- Screwed cap that closes the anti-drip valve on a drone's spray nozzle. Users open it by hand, in gloves, to clean the valve.
- Datum: the nozzle body's flat sealing face, 18 mm across. Behind it, from 2.5 to 10 mm, the body has an M20 × 1.5 external thread.
- On the face lies a rubber disc, 18 mm across and 1 mm thick. The cap must clamp its edge outside a 14.6 mm chamber and leave the middle free to lift.
- On the disc stand a 10 mm pad, 1 mm thick, and a spring of 10 mm outside diameter. The spring must press with 6 N, which it does at a length of 17 mm.
- Up to 5 bar acts under the disc.
- Pesticides, fertiliser, sun.
- 4,000 a year.

Three inside heights decide how the valve works. A shoulder squeezes the 1 mm disc by 15% when it stands 0.85 mm above the sealing face. No stop holds it there: the user must turn the cap a tenth of a turn past its first touch on the disc, a little less than from one rib to the next, and the manual must say so. Inside 13.2 mm the cap opens into a cone, so the middle can lift. The spring's room ends at 19 mm: disc, pad and 17 mm of spring.

That room is 10.2 mm across at the top and slightly wider below. It guides the spring and gives the moulding core its draft. A 2 mm hole through the end lets air out; without it, trapped air would resist the disc.

At 5 bar the disc pushes with 0.5 × 167 mm² = 84 N, little for an M20 thread. The thread is tapped 8.5 mm deep after moulding, which saves an unscrewing core.

Acetal resists the liquids, and its low friction suits a thread that is often opened. Plain acetal turns brittle in the sun, so the cap needs a black, UV-stabilised grade. Eight ribs round the 26 mm skirt give wet gloves a grip.

The part in build123d (millimetres):

```python
"""Valve cap."""

from math import radians, tan
from build123d import *

NOZZLE_THREAD = 20
NOZZLE_PITCH = 1.5
VALVE_CAP_MOUTH = -10
VALVE_CAP_TAP = 8.5
DIAPHRAGM_T = 1
VALVE_CAP_L = 21
SPRING_D = 10
UP = (0, 0, 1)


def outline(points, rounds=0, plane=Plane.XY):
    """A polygon with rounded corners."""
    rounds = rounds if isinstance(rounds, list) else [rounds] * len(points)
    turning = sum(a[0] * b[1] - b[0] * a[1] for a, b in zip(points, points[1:] + points[:1]))
    with BuildSketch(plane) as sketch:
        Polygon(*(points if turning > 0 else points[::-1]), align=None)
        for corner, radius in zip(points, rounds):
            if radius:
                fillet(sketch.vertices().sort_by_distance((*corner, 0))[0], radius)
    return sketch.sketch


def turned(profile, axis=Plane.XY, mode=Mode.ADD):
    """Revolves (radius, height) points about the plane's normal."""
    section = Plane(axis.origin, x_dir=axis.x_dir, z_dir=-axis.y_dir)
    revolve(outline(profile, plane=section), Axis(axis.origin, axis.z_dir), mode=mode)


def post(d, at, along, length, taper=0, mode=Mode.ADD):
    """A round boss that starts at a point."""
    turned([(0, 0), (d / 2, 0), (d / 2 - length * tan(radians(taper)), length), (0, length)], Plane(at, z_dir=along), mode)


def hole(d, at, along, depth, taper=0):
    post(d, at, along, depth, taper, Mode.SUBTRACT)


def threaded(moulding, *threads):
    """A moulding whose cored holes are threaded afterwards."""
    with BuildPart() as part:
        add(moulding)
        for d, mouth, along, depth in threads:
            hole(d, (0, 0, mouth), along, depth)
    return part.part


def valve_cap_moulding():
    core, mouth, seat = (NOZZLE_THREAD - NOZZLE_PITCH) / 2, VALVE_CAP_MOUTH, 0.85 * DIAPHRAGM_T
    with BuildPart() as part:
        turned([(core + 1.2, mouth), (13, mouth), (12.7, 3.4), (8.8, 3.8), (8.5, VALVE_CAP_L), (1, VALVE_CAP_L), (1, VALVE_CAP_L - 2),
                (SPRING_D / 2 + 0.1, VALVE_CAP_L - 2), (SPRING_D / 2 + 0.3, seat + 1.2), (6.6, seat), (core, seat), (core + 0.12, mouth + 1)])
        for k in range(8):  # finger ribs
            post(2.4, Vector(12.8, 0, mouth).rotate(Axis.Z, 45 * k), UP, 12.5, 2)
    return part.part


result = threaded(valve_cap_moulding(), (NOZZLE_THREAD, VALVE_CAP_MOUTH, UP, VALVE_CAP_TAP))
```
